A telescopic shaft turns the tool of a small robot while the tool moves about below. This is its outer tube; a 6 mm splined shaft slides inside.

Datum: the tube's lower end.
- A plug enters below: 11.85 mm across, 12 mm long, with a 2 mm cross hole at 6.
- A holder fits over the top end: socket 14.15 mm, 8 mm deep. Its 2 mm pin passes one wall, 5 mm below the tube's end, in line with the plug's pin.
- The spline nut, 12 mm across, reaches 3 mm into the top end.
- The splined shaft ends in a 9 mm washer and a screw head, 3.8 mm together.
- Stroke: at least 150 mm.
- Torque 1.8 N m at peak, reversing.
- It moves with the tool, so every gram counts.
- 12 a year.

Low mass and a small torque point to thin aluminium tube: 14 mm outside with a 1 mm wall, sawn from 6063 stock. The shear stress is 1800 / (2π × 6.5² × 1) = 7 MPa in the plain wall.

The length follows from the stroke. The plug takes 12 mm, the washer and screw 3.8 and the nut 3. At 186 mm that leaves 167 mm of travel, over the 150 needed.

The 12 mm bore could pinch the nut, so the top is opened to 12.3 mm for 3.5 mm. Plug and holder are glued, and a pin at each end fixes their angle even if the glue lets go. Both pin holes are drilled in one jig, because they set how the two ends of the shaft line up. A 2 mm hole through both walls, 20 mm up, above the plug, lets air in and out as the shaft slides. The tube is anodised black.

CAD program (FreeCAD, mm):

```python
"""Shaft tube."""

import math
import FreeCAD as App
import Part
from FreeCAD import Vector

LEAD = 0.5
PIN_D = 2
PLUG_PIN_AT = 6
HOLDER_PIN_AT = 3
SHAFT_TUBE_D = 14
SHAFT_TUBE_WALL = 1
SHAFT_TUBE_L = 186
HOLDER_L = 30
HOLDER_SOCKET = 8
SPLINE_NUT_D = 12
SPLINE_NUT_L = 25
JIG_POINT = 118  # of the drill press's drills


def drilled(shape, at, d, depth, angle=140):
    """A blind hole down from a point, with the drill's point."""
    point = d / 2 / math.tan(math.radians(angle / 2))
    drill = Part.makeCylinder(d / 2, depth, at - Vector(0, 0, depth))
    tip = Part.makeCone(0, d / 2, point, at - Vector(0, 0, depth + point))
    return shape.cut(drill.fuse(tip))


def cross_holes(shape, d, *heights):
    """Right through, along y."""
    for z in heights:
        shape = shape.cut(Part.makeCylinder(d / 2, 2 * SHAFT_TUBE_D, Vector(0, -SHAFT_TUBE_D, z), ALONG_Y))
    return shape


VENT_D, VENT_AT = 2, 20
NUT_ROOM_D, NUT_ROOM_L = SPLINE_NUT_D + 0.3, HOLDER_SOCKET + SPLINE_NUT_L - HOLDER_L + LEAD
TUBE_PIN_AT = SHAFT_TUBE_L - HOLDER_SOCKET + HOLDER_PIN_AT
ALONG_Y = Vector(0, 1, 0)

tube = Part.makeCylinder(SHAFT_TUBE_D / 2, SHAFT_TUBE_L)
tube = tube.cut(Part.makeCylinder(SHAFT_TUBE_D / 2 - SHAFT_TUBE_WALL, SHAFT_TUBE_L))
tube = drilled(tube, Vector(0, 0, SHAFT_TUBE_L), NUT_ROOM_D, NUT_ROOM_L, JIG_POINT)  # for the end of the spline nut
vent = Part.makeCylinder(VENT_D / 2, 2 * SHAFT_TUBE_D, Vector(-SHAFT_TUBE_D, 0, VENT_AT), Vector(1, 0, 0))
tube = tube.cut(vent)  # lets the telescope breathe
tube = cross_holes(tube, PIN_D, PLUG_PIN_AT)
tube = tube.cut(Part.makeCylinder(PIN_D / 2, SHAFT_TUBE_D, Vector(0, 0, TUBE_PIN_AT), ALONG_Y))

result = tube.removeSplitter()
Part.show(result)
```
